- Keycap for one key, 1.25 units wide, on a laptop keyboard with a 19.05 mm unit.
- Heights are from the top of the key frame.
- Frame window: 20.2 x 14.9 mm. Beyond its two short sides the frame is recessed from below, up to -0.6 mm, over 3.9 mm of width and out to 11.0 mm from the key's middle.
- A rubber dome under the middle stands at +0.2 mm when free and must stay pressed by 0.3 mm. It buckles at about 0.6 N.
- A bought scissor unit keeps the cap level; its folded top, at -1.6 mm, ends the 1.5 mm stroke. At the middle of each short side it is open over 3.9 mm of width, from 8.6 mm from the key's middle outward, down to the dome's rubber sheet at -2.7 mm.
- The shut lid is at +4.7 mm.
- The cap goes in from below.
- Sweat, grit, gloved fingers; 60,000 a year.

The window and the stroke settle most of this cap. It is 19.8 x 14.5 mm, with 0.2 mm of play on each side, and is moulded in ABS with 1.1 mm walls. Its underside rests at -0.1 mm, 1.5 mm above the folded scissor, and its top at +2.2 mm clears the lid by 2.5 mm.

Two hooks, 3.5 mm wide, stand out 0.9 mm at the short sides and catch 0.7 mm under the frame. The dome pushes them up against it, so the cap has a fixed rest height and can't be pulled out from above. As drawn, the hooks are 0.6 mm thick and their undersides go down from -1.2 to -2.7 mm in the stroke, where they just touch the dome's sheet. With no gap there, a hook or sheet that is slightly too thick ends the stroke before the scissor does. The hooks must become 0.5 mm thick, with their undersides at -1.1 mm, which leaves 0.1 mm. A 2.4 mm stud in the middle ends level with the underside and holds the dome 0.3 mm down, so the key doesn't rattle. The sides lean 1 degree to leave the mould, and the top edge is rounded by 0.6 mm for the fingers.

CAD program (CadQuery, mm):

```python
"""Control key, at its place in the laptop: z is from the table, and the key frame's top is at z = 29.3."""

import cadquery as cq

TRAY = 25.2
PLATE_T, MEMBRANE_T, SHEET_T, FRAME_TOP = 0.6, 0.3, 0.5, 29.3  # the layers under the caps
SHEET_Z = TRAY + PLATE_T + MEMBRANE_T
FRAME_UNDER = SHEET_Z + SHEET_T
UNIT, ROW, KEY_GAP, KEY_UNDER, KEY_TOP, STROKE = 19.05, 18.5, 4, 29.2, 31.5, 1.5
TAB, CAP_WALL, STUD = 0.9, 1.1, 2.4
HOOK, HOOK_Z = 3.5, (FRAME_UNDER + STROKE, FRAME_TOP - 0.6)
TALL, NUMBER_ROW, SPAN = 14.5, 66.5, 14.5
KEY_UNITS = 1.25
SPOT = ((KEY_UNITS / 2 - SPAN / 2) * UNIT, NUMBER_ROW - 4 * ROW, 0)


def rounded(w, d, r):
    return cq.Sketch().rect(w, d).vertices().fillet(r)


def make_key(w, d):
    """Its stud bears on the dome, which lifts its two hooks against the frame."""
    under = cq.Workplane("XY", origin=(0, 0, KEY_UNDER))
    room = KEY_TOP - CAP_WALL - KEY_UNDER

    cap = under.placeSketch(rounded(w, d, 1.5)).extrude(KEY_TOP - KEY_UNDER, taper=1)
    cap = cap.faces(">Z").edges().fillet(0.6)
    pocket = under.placeSketch(rounded(w - 2 * CAP_WALL, d - 2 * CAP_WALL, 0.5)).extrude(room, taper=1)
    stud = under.circle(STUD / 2).extrude(room)

    hook_x = (w + TAB - CAP_WALL) / 2
    hooks = (
        cq.Workplane("XY", origin=(0, 0, HOOK_Z[0]))
        .pushPoints([(-hook_x, 0), (hook_x, 0)])
        .rect(CAP_WALL + TAB, HOOK)
        .extrude(HOOK_Z[1] - HOOK_Z[0])
    )
    leg_x = (w - CAP_WALL) / 2
    legs = (
        cq.Workplane("XY", origin=(0, 0, HOOK_Z[1]))
        .pushPoints([(-leg_x, 0), (leg_x, 0)])
        .rect(CAP_WALL, HOOK)
        .extrude(KEY_UNDER - HOOK_Z[1])
    )
    return cap.cut(pocket).union(stud).union(legs).union(hooks)


result = make_key(KEY_UNITS * UNIT - KEY_GAP, TALL).translate(SPOT)
```
